Each of the twelve separately wound teeth of a motor's stator is a 25 mm stack of this sheet, and 12,000 motors are built a year, so the yearly number is 144,000 stacks. About the shaft's axis, the closed ring of teeth sits in an aluminium housing of 80 mm bore that reaches 100 °C, round a rotor of 37.6 mm; a 3 mm dowel stands 0.85 mm into the bore at the middle of one tooth; plastic end caps with hexagonal pegs, 1.68 mm over the corners, fit 36 mm out and 5.5 mm either side of the tooth's middle line, and a plastic ring with hexagonal pegs, 2.08 mm over the corners, fits on that line at 37.2 mm. A tooth carries 0.19 mWb at up to 433 Hz and 56 turns of 0.8 mm wire, wound by machine.

The sheet is stamped from 0.5 mm M400-50A, 50 to a stack, or 7.2 million a year. Sheet of 0.35 mm would need over 10 million strokes. Two half-sheared pegs, 2 mm across, lock the sheets together in the die, so no glue or weld is needed. If every sheet had them, though, each stack would also lock to the one before it. In the first sheet of each stack the die therefore punches two 2 mm holes right through instead, with punches that come in at every fiftieth stroke, and the second sheet's pegs grip in these holes. The program draws the other 49 sheets, and the first one when FIRST is set to True.

The tooth is 5.6 mm wide, which keeps the iron at 0.19 mWb / (5.6 × 25 mm²) = 1.36 T. Its shoe widens to 8.8 mm at a radius of 19.3 mm, 0.5 mm from the rotor. A V tongue on one side and a groove on the other line up neighbouring teeth.

The outer radius of 40.05 mm makes the ring 0.1 mm larger than the housing; 0.03 mm of that is left at 100 °C. A channel 3.2 mm wide and 1 mm deep in the back gives the winder a grip and clears the dowel. The peg holes, 1.6 and 2 mm, are a press fit: each corner of a peg crushes by 0.04 mm.

CAD program (OpenSCAD, mm):

```openscad
// Stator lamination.

$fn = 96;

BORE_D = 80;  // the housing's bore
DOWEL_D = 3;
TEETH = 12;
LAM_T = 0.5;
SHRINK = 0.1;  // as much as the housing's thin corners bear (180 MPa); 0.03 is left with the housing at 100 C
STATOR_R = (BORE_D + SHRINK) / 2;
STATOR_BORE_R = 19.3;
TOOTH_W = 5.6;
YOKE_X = 33.5;  // the slot's floor
SHOE_X = 21.7;  // the slot's roof
SHOE_W = 8.8;
SHOE_TIP_X = 20.6;
TONGUE_R = 37.3;
TONGUE_H = 1.2;
CHANNEL_W = DOWEL_D + 0.2;
CHANNEL_DEPTH = 1;
PEG_R = 37.2;
PEG_D = 2;
PIN_X = 36;
PIN_Y = 5.5;
PIN_D = 1.6;
LOCK_X = [24.5, 30.5];  // stamped interlocks
LOCK_D = 2;
LOCK_H = 0.25;
FIRST = false;  // true draws the first sheet of each stack: holes instead of pegs part it from the stack before
PITCH = 360 / TEETH;
ARC_STEPS = 32;
eps = 0.01;

function polar(r, degrees) = r * [cos(degrees), sin(degrees)];

function arc(r, from, to) =
    [for (i = [0:ARC_STEPS]) polar(r, from + (to - from) * i / ARC_STEPS)];

function reverse(points) = [for (i = [len(points) - 1:-1:0]) points[i]];

// The tooth's corners between the bore and the rim, from the bore outward:
// side 1 has the tongue, side -1 the groove.
function tooth_points(side) =
    let (a = side * PITCH / 2)
    [
        [SHOE_TIP_X, side * SHOE_W / 2],
        [SHOE_X, side * TOOTH_W / 2],
        [YOKE_X, side * TOOTH_W / 2],
        [YOKE_X, YOKE_X * tan(a)],
        polar(TONGUE_R, a) + polar(TONGUE_H, a + 90)
    ];

module tooth_outline() {
    half = PITCH / 2;
    bore_angle = asin(SHOE_W / 2 / STATOR_BORE_R);
    difference() {
        polygon(concat(
            arc(STATOR_BORE_R, -bore_angle, bore_angle),
            tooth_points(1),
            arc(STATOR_R, half, -half),
            reverse(tooth_points(-1))
        ));
        translate([STATOR_R, 0])
            square([2 * CHANNEL_DEPTH, CHANNEL_W], center = true);  // the winder grips it here, and the housing's dowel enters one
    }
}

module lamination() {
    difference() {
        linear_extrude(LAM_T)
            difference() {
                tooth_outline();
                translate([PEG_R, 0])
                    circle(d = PEG_D);
                for (y = [PIN_Y, -PIN_Y])
                    translate([PIN_X, y])
                        circle(d = PIN_D);
            }
        // the next sheet's pegs enter here
        for (x = LOCK_X)
            translate([x, 0, -eps])
                cylinder(d = LOCK_D, h = FIRST ? LAM_T + 2 * eps : LOCK_H + eps);
    }
    // half-sheared pegs
    if (!FIRST)
        for (x = LOCK_X)
            translate([x, 0, LAM_T - eps])
                cylinder(d = LOCK_D, h = LOCK_H + eps);
}

lamination();
```
